Outer shell of a bench shaker's heated chamber: top and sides of the rear electrics bay, and low side walls on which the hood closes. x from the centre line, y back from the deck's middle, z above the bench.

- Deck: top at z = 134.35, edges at x = ±326. M4 screws at x = ±303, y = -283, -150, 15, 280.
- Rear wall inside: face at y = 200, 645.4 mm wide.
- Hinge: on z = 596, ten M4 screws at y = 212, 65 mm apart, into the rear wall.
- Hood: its 12 mm wide side seals slope from y = -326, z = 135 to y = 200, z = 268. An 11.1 mm lining inside each side wall shares the seal's seat.
- Back panel: on y = 342, M4 screws at x = ±313, z = 160, 360, 560, and at x = 0, z = 583.
- Protective earth: M4 press-in stud, thread up, through the shell's foot on the deck at x = 306, y = 248; 4 mm hole.
- Load: two 300 N gas springs react at the hinge.
- 65 °C inside; ethanol wiping.
- 400 a year.

The shell must enclose the bay and give the hood a true edge to close on, without dedicated tools.

I fold it from 2.28 mm aluminium sheet, laser-cut and powder coated. The top and both sides are one piece, with an 8 mm inside radius at the two long bends, so no seam runs along the top.

In front of the rear wall the sides drop to sloping cheeks, at about 14°. They end 1 mm above the deck at the front, and that side is left open for loading. The cheek's edge and the lining make a seat 13.4 mm wide for the 12 mm seal.

Flanges 33 mm wide turn inward onto the deck and keep the outside flush. They have no gasket, so spills there are to be tested. Lips 22 mm wide at the back stiffen the opening and hold the panel's clinch nuts.

At the hinge, even one screw that took a whole spring's 300 N would press on its 4 x 2.28 mm of sheet with only about 33 MPa.

The model, in build123d:

```python
"""Housing."""

from math import atan2, degrees, radians, tan
from build123d import *

SHEET = 2.28
M4_CLEAR = 4.5
CLINCH_HOLE = 5.4
HALF = 326
REAR = 342
BASE_TOP = 128
DECK_T, DECK_SCREW_X, DECK_SCREW_YS = 6.35, 303, (-283, -150, 15, 280)
DECK_TOP = BASE_TOP + DECK_T
TOP, TOP_R, WALL_Y, KNEE_Z, TIP_Y, FLANGE_X, LIP = 596, 8, 200, 268, -326, 293, 22
CHEEK = degrees(atan2(KNEE_Z - DECK_TOP - 1, WALL_Y - TIP_Y))
KNUCKLE_D = 8
HINGE_PITCH = 65
HINGE_SCREW = 14
HINGE_AT = (WALL_Y - 2, TOP + KNUCKLE_D / 2)
HOUSING_EARTH_AT = (306, 248)
CUT = Mode.SUBTRACT
SIDES = (-1, 1)
HINGE_XS = [(i - 4.5) * HINGE_PITCH for i in range(10)]
DECK_SCREWS = [(s * DECK_SCREW_X, y) for s in SIDES for y in DECK_SCREW_YS]
BACK_SCREWS = [(s * (HALF - 13), z) for s in SIDES for z in (160, 360, 560)] + [(0, TOP - 13)]


def outline(*corners):
    """A polygon; a third number at a corner is its radius."""
    with BuildSketch() as s:
        Polygon(*[c[:2] for c in corners], align=None)
        for x, y, radius in [c for c in corners if c[2:]]:
            fillet(s.vertices().sort_by_distance((x, y, 0))[0], radius)
    return s.sketch


def between(x0, y0, x1, y1):
    return outline((x0, y0), (x1, y0), (x1, y1), (x0, y1))


def bent(t, *path):
    """The section of a bent sheet that lies to the left of the path; a third number is an inside radius other than t."""
    ways = [(Vector(b[:2]) - Vector(a[:2])).normalized() for a, b in zip(path, path[1:])]
    near, far = [], []
    for p, a, b in zip(path, ways[:1] + ways, ways + ways[-1:]):
        q, turn = Vector(p[:2]) + Vector(-a.Y - b.Y, a.X + b.X) * (t / (1 + a.dot(b))), a.cross(b).Z
        r = p[2] if p[2:] else t
        near.append((*p[:2], r + t * (turn > 0)) if turn else p)
        far.append((q.X, q.Y, r + t * (turn < 0)) if turn else (q.X, q.Y))
    return outline(*near, *far[::-1])


def pad(section, plane, start, end, mode=Mode.ADD):
    """Extrudes a section between two offsets of a plane."""
    extrude(plane.offset(start) * section, end - start, dir=plane.z_dir, mode=mode)


def holes(plane, points, d, depth=8):
    with Locations(plane), Locations(*points):
        Hole(d / 2, depth)


def across(y):
    """The plane at y, with the product's x and z as its axes."""
    return Plane.XZ.offset(-y)


def cheek_z(y):
    return KNEE_Z - (WALL_Y - y) * tan(radians(CHEEK))


first, last, bend = DECK_SCREW_YS[0] - 9, REAR - 2 * SHEET - 1, TOP_R + SHEET + 1
with BuildPart() as p:
    pad(bent(SHEET, (HALF, DECK_TOP), (HALF, TOP, TOP_R), (-HALF, TOP, TOP_R), (-HALF, DECK_TOP)), Plane.XZ, -TIP_Y, -last)
    pad(between(first - SHEET, 0, REAR, DECK_TOP + 2 * SHEET + 1), Plane.YZ, -HALF, HALF, CUT)
    pad(outline((TIP_Y - 10, cheek_z(TIP_Y - 10)), (WALL_Y, KNEE_Z), (WALL_Y, TOP + 1), (TIP_Y - 10, TOP + 1)), Plane.YZ, -HALF, HALF, CUT)
    pad(bent(SHEET, (REAR, TOP - LIP), (REAR, TOP), (last - 1, TOP)), Plane.YZ, LIP + 1 - HALF, HALF - LIP - 1)  # back lips
    with BuildPart():
        pad(bent(SHEET, (FLANGE_X, DECK_TOP), (HALF, DECK_TOP), (HALF, DECK_TOP + 2 * SHEET + 1)), Plane.XZ, -first, -last)
        pad(bent(SHEET, (HALF, last - 1), (HALF, REAR), (HALF - LIP, REAR)), Plane.XY, DECK_TOP + 2 * SHEET + 1, TOP - bend)
        mirror(about=Plane.YZ)
    holes(Plane.XY.offset(DECK_TOP), DECK_SCREWS, M4_CLEAR)
    holes(Plane.XY.offset(TOP), [(x, HINGE_AT[0] + HINGE_SCREW) for x in HINGE_XS], M4_CLEAR)
    holes(across(REAR), BACK_SCREWS, CLINCH_HOLE)
    holes(Plane.XY.offset(DECK_TOP), [HOUSING_EARTH_AT], 4)

result = p.part
```
